We need a guard for the sloping underside of a tracked robot's nose. It takes the blows when the machine, some 280 kg, runs onto rubble, and it spreads the pull of two towing eyes.

The nose sheet is 4 mm steel at 45 degrees. Measure down the slope from the middle of its front edge. The hull there is 180 wide at 0, widens evenly to 380 at 99, and folds into the floor at 204. Stay at least 10 inside its side and front edges and 15 short of the fold, so there is room to weld.

The eyes are welded on at 60 either side of the middle, 57 down the slope. Each has a foot 60 long, along the slope, and 12 wide. One eye may take 2.2 kN in any direction, 24 above your surface. Extra weight this far forward is welcome. Fifty a year, outdoors and wet.

The guard has to survive blows and keep a towing pull from tearing a 4 mm sheet. I use S235 plate, 12 thick, because it welds to the nose and can be laser-cut flat with no tooling.

A sideways pull of 2,200 N at 24 mm gives 53 N m at an eye's foot. Half goes to each side of it, so the plate sees 26,400 / (60 × 12² / 6) = 18 MPa. The 4 mm sheet alone would see nine times as much.

The outline follows the nose: 356 wide at the back, tapering to about 172 at the front, and 170 long. That leaves a welding margin all round. Corners are rounded to 10, so none is left sharp to catch on rubble. There are no holes, since everything is welded. The plate weighs about 4.9 kg, which is useful at this end of the machine.

The model, in FreeCAD:

```python
"""Skid plate. Takes the blows of rubble on the nose's sloping underside and carries the tow eyes.

The origin is the middle of the plate's own front edge, 17 down the slope from the hull's; y points up the slope.
z = 0 is the outer face, which carries the eyes; z = 12 lies on the nose sheet.
"""

import math
import FreeCAD as App
import Part
from FreeCAD import Vector

HULL_W = 380
HULL_L = 970
NOSE_W, CHEEK_ANGLE = 180, 35
SKID_T, SKID_L, SKID_INSET = 12, 170, 12


def sin(degrees):
    return math.sin(math.radians(degrees))


def cos(degrees):
    return math.cos(math.radians(degrees))


def shifted(points, by):
    """An open polyline moved to its left."""
    points = [Vector(x, y, 0) for x, y in points]
    normals = [Vector(a.y - b.y, b.x - a.x, 0).normalize() for a, b in zip(points, points[1:])]
    return [p + (m + n) * (by / (1 + m.dot(n))) for p, m, n in zip(points, normals[:1] + normals, normals + normals[-1:])]


CHEEK_L = (HULL_W - NOSE_W) / 2 / cos(CHEEK_ANGLE)
CHEEK_Y = HULL_L - CHEEK_L * sin(CHEEK_ANGLE)


def nose_plan(inset, slope):
    """The nose's outline on a panel of that slope, from right to left, about the middle of its front edge."""
    right = [(HULL_W / 2, CHEEK_Y - 20), (HULL_W / 2, CHEEK_Y), (NOSE_W / 2, HULL_L)]
    line = shifted(right + [(-x, y) for x, y in right[::-1]], inset)[1:-1]
    return [Vector(p.x, (p.y - HULL_L + inset) / cos(slope), 0) for p in line]


half = HULL_W / 2 - SKID_INSET
points = [Vector(half, -SKID_L, 0), *nose_plan(SKID_INSET, 45), Vector(-half, -SKID_L, 0)]
plate = Part.Face(Part.makePolygon(points + points[:1])).extrude(Vector(0, 0, SKID_T))
corners = [e for e in plate.Edges if e.BoundBox.ZLength > SKID_T / 2]
plate = plate.makeFillet(10, corners)

result = plate
Part.show(result)
```
